- Takes torque from a mitre gear to a spur wheel in a robot's wrist; both gears overhang their bearings.
- Datum: the mitre pair's apex, distances outward.
- Mitre gear: 20 teeth, module 2, bore 15 mm with a 5 mm keyway, hub from 15 to 40.
- Ball bearings 20 x 47 x 14, from 55 to 69 and from 74 to 88.
- Spur wheel: bore 20 mm with a 6 mm keyway, hub from 88 to 114.
- Room: from 10 to 122.
- Peak torque 31 N m, either way, at up to 1,800 rpm, in grease.
- Both gears must stay put along the shaft.
- Two in each robot, so 600 a year.

The shaft grows toward its middle and falls again, so every part slides on from its own end. A 25 mm collar, 5 mm wide, separates the bearings. The mitre gear sits between a shoulder and a circlip, the wheel between the outer bearing and a second circlip. Each gear has a 22 mm key.

The worst section is the shoulder at 40. At peak the mitre teeth push with 31 / 0.017 = 1,800 N, 23 mm away, which bends the 15 mm diameter to about 130 MPa. Heat-treatable 42CrMo4 has ample reserve.

The short bearing spread is the real limit. With centres 19 mm apart, the inner bearing sees about 1,800 × 64 / 19 = 6 kN at peak, close to what a 6204 stands at rest.

The shaft is turned. Both bearing seats are ground in one holding, 0.01 mm over size for a light press fit. It is 106 mm long, from 12 to 118.

CAD program (CadQuery, mm):

```python
"""Cross shaft."""

import cadquery as cq

LEAD_IN = 0.5
SLIP = 0.04  # comes off a sliding shaft
SMALL_SNUG = 0.01
KEYS = {15: (5, 5, 3, 22), 20: (6, 6, 3.5, 22)}
CIRCLIPS = {15: (14.3, 1, 18.5), 20: (19, 1.2, 23.5)}

SMALL_MITRE_SEAT = (15, 40)
CROSS_BEARINGS = (55, 74)
CROSS_GEAR = (88, 114)
SMALL_MITRE_KEY = sum(SMALL_MITRE_SEAT) / 2
CROSS_KEYS = ((15, SMALL_MITRE_KEY), (20, sum(CROSS_GEAR) / 2))

start, end = 12, CROSS_GEAR[1] + 4
mitre_r = (15 - SLIP) / 2
shoulder_r = 19 / 2
bearing_r = (20 + SMALL_SNUG) / 2
collar_r = 25 / 2
gear_r = (20 - SLIP) / 2
mitre_groove, mitre_clip, _ = CIRCLIPS[15]
gear_groove, gear_clip, _ = CIRCLIPS[20]
mitre_groove_start = SMALL_MITRE_SEAT[0] - mitre_clip - 0.1
gear_groove_end = CROSS_GEAR[1] + gear_clip + 0.1

# Points (r, z) along turned steps, with a lead-in on each open edge; grooves keep their edges sharp.
contour = [
    (0, start),
    (mitre_r - LEAD_IN, start),
    (mitre_r, start + LEAD_IN),
    (mitre_r, mitre_groove_start),
    (mitre_groove / 2, mitre_groove_start),
    (mitre_groove / 2, SMALL_MITRE_SEAT[0]),
    (mitre_r, SMALL_MITRE_SEAT[0]),
    (mitre_r, SMALL_MITRE_SEAT[1]),
    (shoulder_r - LEAD_IN, SMALL_MITRE_SEAT[1]),
    (shoulder_r, SMALL_MITRE_SEAT[1] + LEAD_IN),
    (shoulder_r, CROSS_BEARINGS[0] - 1),
    (bearing_r, CROSS_BEARINGS[0] - 1),
    (bearing_r, CROSS_BEARINGS[0] + 14),
    (collar_r - LEAD_IN, CROSS_BEARINGS[0] + 14),
    (collar_r, CROSS_BEARINGS[0] + 14 + LEAD_IN),
    (collar_r, CROSS_BEARINGS[1] - LEAD_IN),
    (collar_r - LEAD_IN, CROSS_BEARINGS[1]),
    (bearing_r, CROSS_BEARINGS[1]),
    (bearing_r, CROSS_GEAR[0]),
    (gear_r, CROSS_GEAR[0]),
    (gear_r, CROSS_GEAR[1]),
    (gear_groove / 2, CROSS_GEAR[1]),
    (gear_groove / 2, gear_groove_end),
    (gear_r, gear_groove_end),
    (gear_r, end - LEAD_IN),
    (gear_r - LEAD_IN, end),
    (0, end),
]


def key_shape(d, z, height):
    """A round-ended key, or its seat, on the +X side of a shaft."""
    width, _, depth, length = KEYS[d]
    return (
        cq.Workplane("YZ", origin=(d / 2 - depth, 0, z))
        .slot2D(length, width, 90)
        .extrude(height)
    )


result = cq.Workplane("XZ").polyline(contour).close().revolve(360, (0, 0), (0, 1))
for d, z in CROSS_KEYS:
    result = result.cut(key_shape(d, z, 10))
```
